This piece closes the rear of a thruster's hollow PC-ABS duct for life, widens the outlet and holds a streamlined cone behind the propeller hub.

Datum: propeller axis, z = 0 at the duct's mouth, rear negative, angles from the mounting pad.

- Duct: throat radius 39, ending at z = −32. Socket radius 45.4 at z = −43, narrowing 0.6° forward. Under the pad the socket has a flat roof 45.6 from the axis, 27.4 wide.
- Propeller hub: 40 mm across, back at z = −31.8; two screw heads reach z = −35.4 within radius 13.5, and a 9 mm boss −36.6.
- Rear guard: forks 2.5 mm wide inside straddle supports at 0, 120 and 240°, radius 33.5 to 37.5, and hook over their front edges at z = −32.8. Three lugs, 5 wide and 2.5 long, enter the rim at 60, 180 and 300°. A ring round the cone has radius 16.4 at z = −49.5 and 14 at z = −53.5.

Each hook may pull with 30 N. The duct's hollow must drain here. Sea water; 4,000 a year.

The tail has to join the duct permanently, so I mould it in the same PC-ABS and solvent-weld it. A tapered land 4 mm long gives about 900 mm² of joint between its notches and outside the flat roof, and two ears under that roof, 0.1 mm clear of it, set its angle.

The outlet opens from radius 39 to 44.4 mm. Three vanes carry the cone. They are 2.4 mm thick at z = −34 and thin to 1 mm at the rear, so the mould can part along the thickest line. Where the guard hooks on, each vane has a square catch standing 0.2 mm proud of its rounded front edge.

The cone is hollow with a 2.2 mm wall, which clears the screw heads and lets water in. Its front stands 1.1 mm behind the hub. It is a blunt ogive 28 mm long that passes through the guard's ring with about 0.5 mm to spare.

Six notches 2.5 mm wide drain the duct. Three more, 5.2 mm wide, drain it too and take the lugs.

The part in FreeCAD (millimetres):

```python
"""Tail."""

import math
import FreeCAD as App
import Part
from FreeCAD import Vector

DRAFT = 0.6
SLOPE = math.tan(math.radians(DRAFT))
WALL = 2.2
LEAD = 0.3
SLIP, PLAY = 0.1, 0.2  # small reliefs, and the play on the diameter of moulded pilots
DUCT_L = 43
THROAT_R = 39
THROAT_REAR_Z = -32
SKIN_R = 45.4  # the foil is cored from behind and closed by the tail
ARM_ANGLE = 60
PAD_CORE_R, PAD_CORE_W = 45.6, 27.4  # the core runs on under the pad, where the tail's ears clock it
POD_R = 20
FLARE_R, TAIL_LAND, TAIL_SPLIT_Z = 44.4, 4, -34
VANES, VANE_T, VANE_EDGE, VANE_BLEND = 3, 2.4, 1, 0.8
VANE_FRONT_Z, VANE_ROOT_Z, VANE_ROOT_R, VANE_KNEE_R = -33, -47, 16, 42
CONE = (-28, -13, 10.5)  # ogive: length, shoulder, bluntness
CONE_TIP_Z = TAIL_SPLIT_Z + CONE[0]
NOTCH_R, DRAINS, DRAIN_W = 43.6, 6, 2.5
HOOK_R = 33.5
HOOK_W = 4
CATCH_PROUD = 0.2
LUG_W = 5

ORIGIN, AXIS = Vector(0, 0, 0), Vector(0, 0, 1)


def turned(*points):
    """A body of revolution about z from (radius, z) corners."""
    # Drawn on the -x side, which keeps the seam out of the vane
    corners = [Vector(-r, 0, z) for r, z in points]
    section = Part.Face(Part.makePolygon(corners + corners[:1]))
    return section.revolve(ORIGIN, AXIS, 360)


def drafted_block(x_min, x_max, width, length, slope):
    """A block from the exit forward, centred on y, that narrows by slope on every side."""
    sections = []
    for height in (0, length):
        inset = height * slope
        x0, x1, y, z = x_min + inset, x_max - inset, width / 2 - inset, height - DUCT_L
        sections.append(Part.makePolygon([Vector(x0, -y, z), Vector(x1, -y, z), Vector(x1, y, z),
                                          Vector(x0, y, z), Vector(x0, -y, z)]))
    return Part.makeLoft(sections, True, True)


def dome(radius, z, shape, wall=0):
    """The curve of an ogive from (radius, z) to its tip; with wall, the curve of its inside."""
    length, shoulder, blunt = shape
    tip = z + length - math.copysign(wall, length)
    radius -= wall
    curve = Part.BezierCurve()
    curve.setPoles([Vector(radius, 0, z),
                    Vector(radius - 2 * SLOPE * abs(shoulder), 0, z + shoulder * (tip - z) / length),
                    Vector(blunt - wall / 2, 0, tip),
                    Vector(0, 0, tip)])
    return curve.toShape()


def tail_notches():
    """Drains through the exit ring, and wider notches for the rear guard's lugs."""
    length = DUCT_L + TAIL_SPLIT_Z
    drain = drafted_block(NOTCH_R, NOTCH_R + 2 * WALL, DRAIN_W, length, -SLOPE)
    lug = drafted_block(NOTCH_R, NOTCH_R + 2 * WALL, LUG_W + PLAY, length, -SLOPE)
    notches = [drain.rotated(ORIGIN, AXIS, 180 / DRAINS + i * 360 / DRAINS) for i in range(DRAINS)]
    notches += [lug.rotated(ORIGIN, AXIS, ARM_ANGLE + i * 360 / VANES) for i in range(VANES)]
    return notches


def pad_core(length, play=0):
    """The flat roof of the duct's core under the pad, from the exit forward; with play, the tail's ears."""
    roof = PAD_CORE_R - play
    core = drafted_block(roof - WALL - 1, roof, PAD_CORE_W - 2 * play, length, SLOPE)
    return core.cut(Part.makeCylinder(FLARE_R + LEAD, 3 * DUCT_L, Vector(0, 0, -1.5 * DUCT_L)))


def make_tail():
    land = (SKIN_R - TAIL_LAND * SLOPE, TAIL_LAND - DUCT_L)

    # Exit ring
    outline = Part.makePolygon([Vector(r, 0, z) for r, z in (
        (FLARE_R, -DUCT_L), (SKIN_R, -DUCT_L), land,
        (THROAT_R + WALL - SLIP, THROAT_REAR_Z - 1), (THROAT_R + WALL - SLIP - LEAD, THROAT_REAR_Z),
        (THROAT_R, THROAT_REAR_Z), (THROAT_R, TAIL_SPLIT_Z))])
    start, end = Vector(THROAT_R, 0, TAIL_SPLIT_Z), Vector(FLARE_R, 0, -DUCT_L)
    chord = end - start
    # The middle of the arc lies on the bisector of its start tangent and its chord
    bisector = Vector(0.1, 0, -1).normalize() + Vector(chord).normalize()
    middle = start + bisector * (chord.Length ** 2 / 2 / bisector.dot(chord))
    flare = Part.Arc(start, middle, end).toShape()
    tail = Part.Face(Part.Wire(outline.Edges + [flare])).revolve(ORIGIN, AXIS, 360)
    tail = tail.fuse(pad_core(TAIL_LAND, PLAY / 2))
    tail = tail.cut(tail_notches())

    # Vanes
    nose = Part.Ellipse(Vector(0, VANE_T / 2, TAIL_SPLIT_Z), Vector(0, 0, VANE_FRONT_Z),
                        Vector(0, 0, TAIL_SPLIT_Z)).toShape(0, math.pi)
    sides = Part.makePolygon([Vector(0, -VANE_T / 2, TAIL_SPLIT_Z), Vector(0, -VANE_EDGE / 2, VANE_ROOT_Z),
                              Vector(0, VANE_EDGE / 2, VANE_ROOT_Z), Vector(0, VANE_T / 2, TAIL_SPLIT_Z)])
    vane = Part.Face(Part.Wire([nose] + sides.Edges)).extrude(Vector(SKIN_R, 0, 0))
    # square catch for the rear guard's hooks
    catch = Part.makeBox(HOOK_W + 1, VANE_T - SLIP, VANE_FRONT_Z - TAIL_SPLIT_Z + CATCH_PROUD,
                         Vector(HOOK_R - 0.5, -(VANE_T - SLIP) / 2, TAIL_SPLIT_Z))
    vane = vane.fuse(catch).common(turned(
        (POD_R - 1, THROAT_REAR_Z), (THROAT_R + 1, THROAT_REAR_Z), (SKIN_R - LEAD, land[1] - 1),
        (SKIN_R - LEAD, -DUCT_L), (VANE_KNEE_R, -DUCT_L), (VANE_ROOT_R, VANE_ROOT_Z + LEAD),
        (POD_R - WALL + LEAD, (TAIL_SPLIT_Z + VANE_ROOT_Z) / 2)))
    tail = tail.fuse([vane.rotated(ORIGIN, AXIS, i * 360 / VANES) for i in range(VANES)]).removeSplitter()
    flares = [face for face in tail.Faces if isinstance(face.Surface, Part.Toroid)]
    tail = tail.makeFillet(VANE_BLEND, [edge for face in flares for edge in face.Edges
                                        if isinstance(edge.Curve, Part.BSplineCurve)
                                        and edge.Length > DUCT_L + TAIL_SPLIT_Z])

    # Cone
    tip = Part.makeLine(Vector(0, 0, CONE_TIP_Z), Vector(0, 0, CONE_TIP_Z + WALL))
    rim = Part.makePolygon([Vector(POD_R - WALL, 0, TAIL_SPLIT_Z), Vector(POD_R - WALL, 0, VANE_FRONT_Z + SLIP),
                            Vector(POD_R, 0, VANE_FRONT_Z + SLIP), Vector(POD_R, 0, TAIL_SPLIT_Z)])
    section = Part.Wire([dome(POD_R, TAIL_SPLIT_Z, CONE), tip, dome(POD_R, TAIL_SPLIT_Z, CONE, WALL)] + rim.Edges)
    cone = Part.Face(section).revolve(ORIGIN, AXIS, 360)
    return tail.fuse(cone)


result = make_tail()
Part.show(result)
```
